- Sits on a lifting screw's 17 mm journal, between the inner rings of two opposed 30203 taper roller bearings.
- Datum: the lower inner ring's upper face. The upper ring's lower face is nominally 20.5 above it; each housing differs by some hundredths, and the width tolerances of the two bearings can add up to 0.64.
- An M12 nut, tightened to 30 N m, clamps both rings and whatever stands between them.
- The bearings must keep 0.02 to 0.05 mm of end play after tightening.
- The housing's bore is 34 and must leave room for grease, fed from the side.
- Turns with the screw at up to 150 rpm.
- 120 a year.

Without something solid between the rings, the nut would load the rollers. A sleeve takes the clamping force, and its length sets the end play.

At 30 N m the M12 nut pulls with about 30/(0.2 × 0.012) = 12.5 kN. A sleeve of 23 mm outside and 17.2 mm inside has 134 mm² left at its chamfered ends, so it sees 93 MPa. C45 bears that without hardening. The 0.2 mm in the bore lets it slide over the journal.

It is turned to 21.3 mm, and one end is then faced to suit its own housing and bearings. A bearing of normal tolerance may be 0.2 mm wider overall and its inner ring 0.12 mm narrower, so two of them can open the gap to 20.5 + 2 × 0.32 = 21.14 mm. The long sleeve is fitted first, the end play is measured, and all but 0.02 to 0.05 mm of it is faced off. That is cheaper than holding every housing to a hundredth and sorting bearings, and a lathe does it in one setting, with that end's chamfers cut anew. Outside it, 5.5 mm all round is left for grease. The chamfers are 0.5 mm inside and 0.3 mm outside. An oiled surface is enough in a greased housing.

CAD program (CadQuery, mm):

```python
"""Bearing spacer. Stands between the two inner rings, so that the M12 nut can be drawn to 30 N m; drawn at its nominal length, it is faced to suit its housing and bearings, for 0.02 to 0.05 of end play."""

import cadquery as cq

PLATE_T = 20
FRAME_TOP = 205
LIFT_DECK_TOP = FRAME_TOP + PLATE_T
JOURNAL = 17
TAPER_T = 13.25
TAPER_CUP = 11
TAPER_CONE = 12
HOUSING_H = 40
SEAL_ROOM = 10
LOWER_SEAT, UPPER_SEAT = FRAME_TOP + SEAL_ROOM + TAPER_CUP, LIFT_DECK_TOP + HOUSING_H - SEAL_ROOM - TAPER_CUP
SPACER_D, SPACER_BORE, SPACER_L = 23, JOURNAL + 0.2, UPPER_SEAT - LOWER_SEAT + 2 * (TAPER_T - TAPER_CONE)


spacer = (
    cq.Workplane("XY")
    .circle(SPACER_D / 2)
    .circle(SPACER_BORE / 2)
    .extrude(SPACER_L)
    .edges(cq.selectors.RadiusNthSelector(0))
    .chamfer(0.5)
    .edges(cq.selectors.RadiusNthSelector(-1))
    .chamfer(0.3)
)

result = spacer
```
